A sealed control box hangs on the side of a cart's girder by its rear plate, which is your part. Filled, the box weighs about 27 kg, with its centre of mass 200 mm out from the girder; allow three times its weight for bumps.

Take the plate's centre as origin. The box's floor, sides and roof meet the plate along an outline of 808 x 230, where they are welded on. The girder reaches from 82 below the centre to above the plate's top; its corners are rounded to 12 mm, so its face is flat from 70 below to 106 above. It has M8 threads at ±352 across, 50 below and 80 above. Cables leave through the girder in seven places at 100 mm spacing, from −300 to +300, 35 below the centre; each needs a membrane grommet for a 36 mm hole that grips the plate and the girder's 8 mm wall together, since the girder's own holes are 36 mm too. Screws are driven from inside the box. Yearly need: 30.

The plate must seal as well as carry. In bumps the box pulls with 0.8 kN at 200 mm, or 160 N m. It tips about the lower edge of the girder's flat face, 150 mm below the upper screws, so each of those holds about 0.53 kN. They sit 52 mm from a side and 35 mm from the roof, where the welded corner stiffens the sheet. That is why 2 mm is enough, and it suits the seam weld to the box's thin walls. With the girder's 8 mm wall it makes the 10 mm that the grommets must grip.

S235 is laser-cut to 808 x 230, flat, with no folds that would hold it off the girder. Seven 36 mm holes line up with the cable ways, and four 9 mm holes give the M8 screws half a millimetre of play all round for the welded frame's errors. Water between plate and girder can pass through these holes under a bare screw head, so each screw goes in with sealant under its head and on its thread, renewed whenever the box has been off. The outer edges are broken by 0.25 mm, and the plate is powder-coated with the box.

The part in FreeCAD (millimetres):

```python
"""Box back.

The origin is the middle of the face that lies on the girder; Y runs up and Z into the box.
WAY_Z, BOX_LOW, BOX_TOP and BOX_SCREW_Z are heights above the floor under the empty cart.
"""

import FreeCAD as App
import Part
from FreeCAD import Vector

CLEAR = {3: 3.4, 4: 4.5, 5: 5.5, 6: 6.6, 8: 9, 10: 11, 12: 13.5, 16: 17.5, 20: 22}
EDGE_BREAK = 0.25  # on the cut edges that a hand meets, where a piece is too large to tumble
WAY_D = 36
WAY_Z = 215
WAY_X = {"trunk": -300, "coil": -200, "coax": -100, "motion": 0, "bus": 100, "return": 200, "feed": 300}
BOX_T, BOX_W, BOX_LOW, BOX_TOP, BOX_SCREW_X, BOX_SCREW_Z = 2, 808, 135, 365, 352, (200, 330)


def holes(d, places):
    return [Part.makeCylinder(d / 2, BOX_T + 2, Vector(x, y, -1)) for x, y in places]


def break_edges(plate):
    """Chamfers those edges that lie in a flat plate's two faces."""
    return plate.makeChamfer(EDGE_BREAK, [e for e in plate.Edges if e.Length > BOX_T + 0.01])


middle = (BOX_LOW + BOX_TOP) / 2
height = BOX_TOP - BOX_LOW
part = Part.makeBox(BOX_W, height, BOX_T, Vector(-BOX_W / 2, -height / 2, 0))
part = break_edges(part)
part = part.cut(holes(WAY_D, [(x, WAY_Z - middle) for x in WAY_X.values()]))
part = part.cut(holes(CLEAR[8], [(s * BOX_SCREW_X, z - middle) for s in (-1, 1) for z in BOX_SCREW_Z]))  # sealed by sealant under the screws' heads and on their threads

result = part
Part.show(result)
```
